- A raised plate on the chest of a nurse figure. It shows a printed name label of identity-card size, 54 x 86 mm, upright.
- It sits on a flat board 9 mm thick. Measured from the label's centre, the board has 3.2 mm holes 25 mm above and 25 mm below.
- 2.9 mm screws, 16 mm long, come through those holes from behind. Nothing of them may show in front.
- About 40 mm is free to either side of the centre, before a tablet holder on one side and the board's edge on the other.
- No load but a wiping hand; disinfectant daily.
- One for each figure, 50 a year.

A label of identity-card size sets the outline, so the plate is 54 x 86 mm with 5 mm corners and the print covers it fully.

The thickness follows from the screws. They come through the 9 mm board and stand 7 mm proud, and the plate has to hide them. At 10 mm, pilots 2.3 mm across and 7.6 mm deep hold the full thread and still leave 1.7 mm under the face at the drill point.

PVC suits this: it is white all through, takes a thread-forming screw and stands wiping without paint. The plate is routed from flat sheet, with outline and pilots as its only features. Two screws also stop it from turning.

CAD program (build123d, mm):

```python
"""Name card."""

import math
from build123d import *

TRIM = 10
CARD = (54, 86)
CARD_R = 5
CARD_SCREW = 25
PILOT_DEPTH = 7.6
SMALL_PILOT = 2.3
SIDES = (1, -1)  # above the plate's centre, then below it


def bend(before, at, after, radius):
    """Where a radius begins, peaks and ends in a corner."""
    a, b = (before - at).normalized(), (after - at).normalized()
    half = math.radians(a.get_angle(b)) / 2
    reach = radius / math.tan(half)
    return at + a * reach, at + (a + b).normalized() * (radius / math.sin(half) - radius), at + b * reach


def outline(corners, plane=Plane.XY):
    """A face through corners (u, v) or (u, v, radius), drawn on a plane."""
    points = [Vector(*c[:2]) for c in corners]
    turns = [bend(points[k - 1], p, points[(k + 1) % len(points)], c[2]) if len(c) > 2 else (p,) for k, (p, c) in enumerate(zip(points, corners))]
    edges = []
    for this, following in zip(turns, turns[1:] + turns[:1]):
        if len(this) > 1:
            edges.append(Edge.make_three_point_arc(*this))
        edges.append(Edge.make_line(this[-1], following[0]))
    face = Face(Wire(edges))
    return plane * (face if face.normal_at().Z > 0 else -face)


def turned(*profile):
    """A solid of revolution about z through (radius, z) corners."""
    return Solid.revolve(outline(profile, Plane.XZ), 360, Axis.Z)


def drilled(diameter, depth):
    """A blind hole with its drill point, from the origin toward +z."""
    return turned((0, 0), (diameter / 2, 0), (diameter / 2, depth), (0, depth + 0.3 * diameter))


def drill(places, *hole):
    """Takes a hole out of the piece being built at each place."""
    with Locations(*places):
        add(list(hole), mode=Mode.SUBTRACT)


with BuildPart() as card:
    with BuildSketch():
        RectangleRounded(*CARD, CARD_R)
    extrude(amount=TRIM)
    drill([(0, s * CARD_SCREW) for s in SIDES], drilled(SMALL_PILOT, PILOT_DEPTH))

result = card.part
```
